Where an insulator's iron cap comes down on its glass disc, the two must never touch. Design what goes between them. The cap's lip is flat from 89 to 97 mm in diameter, with rounded edges on either side. The glass below it is flat from 86 to 106 mm. The faces are parallel and 2 mm apart.

Wet mortar is pushed down inside the lip during assembly and must not run out. The line's pull goes through the mortar, so this part carries only the seating force. It sees rain, sun and -40 to +50 °C for thirty years, and surface leakage current runs past it, so it must insulate. 500,000 a year.

A flat ring fills a flat, parallel gap, so it can be die-cut from sheet with no mould. EPDM stands sun and rain and stays soft in the cold. An insulating grey grade is used, since leakage current passes beside it.

The ring is 2 mm thick to match the gap. Its 89 mm bore and 97 mm outside cover exactly the flat of the lip, so it does not hang over the rounded edges. That leaves a 4 mm web, wide enough to cut cleanly and to handle. Pressed between iron and glass, it also forms the dam that stops the mortar at the lip.

CAD program (build123d, mm):

```python
"""Lip ring."""

from build123d import *

RING_ID, RING_OD, RING_T = 89, 97, 2  # cushions the lip on the glass and dams the mortar

with BuildPart() as ring:
    with BuildSketch():
        Circle(RING_OD / 2)
        Circle(RING_ID / 2, mode=Mode.SUBTRACT)
    extrude(amount=RING_T)

result = ring.part
```
